Two of these a year form the upper long members of an underwater vehicle's frame, carrying deck equipment, foam and the lifting guard. Positions run from the front end. End bulkheads stand 1,107 mm apart, each held by one M8 screw on the rail's axis, and a middle bulkhead has a 31 mm square hole for it at 491 to 521. Vertical M8 guard bolts in 11 mm sleeves pass at 438, 480, 668 and 710. Deck plates take M8 screws on top, foam takes them on the outer face, and both need adjustment along the length. Foam blocks hang on the inner face by tongues 7.8 mm thick that reach 8 mm in, and cable clips hang underneath. Lifting pulls each rail up with 2,550 N, at worst nearly all of it at the rear guard foot; a cross wall at 649 to 679 ties the deck plate there to the lower frame. The rail is flooded with sea water.

Everything on this rail wants a place along its length, so a stock 30 x 30 mm profile with a slot in all four sides does most of the work. The 8.2 mm slots take sliding nuts on top and outside, the foam's tongues inside and cable clips below. No row of threaded holes has to be set out.

The profile is sawn to 1,107 mm and its centre port is tapped M8 at both ends, 22 mm deep. The only other machining is four vertical 11.2 mm holes for the guard's sleeves. The sleeves are needed because a through bolt would otherwise squeeze the hollow section and its 2.5 mm slot lips.

The front pair of holes lies just ahead of the middle bulkhead and the rear pair beside the cross wall, so the lifting pull has a short way to a cross member. The section is the same on every side, so one piece serves port and starboard.

CAD program (FreeCAD, mm):

```python
"""Upper rail. z runs aft from the vehicle's nose, so the rail's front end is at z = 256; y is up."""

import FreeCAD as App
import Part
from FreeCAD import Vector

PLATE = 30
BULKHEAD_X = (241, 762, 1378)
RAIL_30 = (30, 8.2, 2.5, 8.25, 5, 8.5, 4.75, 6.8)
RAIL = RAIL_30[0]
FRAME_X = (BULKHEAD_X[0] + PLATE / 2, BULKHEAD_X[2] - PLATE / 2)
LEG_FOOT_X = (715, 945)
GUARD_BOLT = 21
GUARD_SLEEVE = (8.4, 11)
SIDES = (-1, 1)
UP = Vector(0, 0, 1)
DOWN = Vector(0, 0, -1)


def drilled(shape, points, way, d, depth):
    """The shape with a hole drilled along way from each point."""
    return shape.cut([Part.makeCylinder(d / 2, depth, p, way) for p in points])


def rail(profile, z0, z1, thread, screw_in):
    """A length of profile with its ports tapped at both ends."""
    size, slot, lip, cavity, straight, depth, floor, port = profile
    length = z1 - z0
    bar = Part.makeBox(size, size, length, Vector(-size / 2, -size / 2, z0))
    corners = [e for e in bar.Edges if abs(e.CenterOfMass.z - (z0 + z1) / 2) < 0.01]
    bar = bar.makeFillet(1.5, corners)

    half = [(slot / 2, -1), (slot / 2, lip), (cavity, lip), (cavity, straight), (floor, depth)]
    tee = [Vector(u, size / 2 - v, z0) for u, v in half + [(-u, v) for u, v in reversed(half)]]
    groove = Part.Face(Part.makePolygon(tee + [tee[0]])).extrude(UP * length)
    bar = bar.cut([groove.rotated(Vector(0, 0, 0), UP, a) for a in (0, 90, 180, 270)])

    front, back = Vector(0, 0, z0), Vector(0, 0, z1)
    bar = drilled(bar, [front], UP, port, length)
    bar = drilled(bar, [front], UP, thread, screw_in + 3)
    return drilled(bar, [back], DOWN, thread, screw_in + 3)


def make_upper_rail():
    bar = rail(RAIL_30, *FRAME_X, 8, 19)
    sleeves = [Vector(0, RAIL / 2, x + s * GUARD_BOLT) for x in LEG_FOOT_X for s in SIDES]
    bar = drilled(bar, sleeves, Vector(0, -1, 0), GUARD_SLEEVE[1] + 0.2, RAIL)
    return bar.removeSplitter()


result = make_upper_rail()
Part.show(result)
```
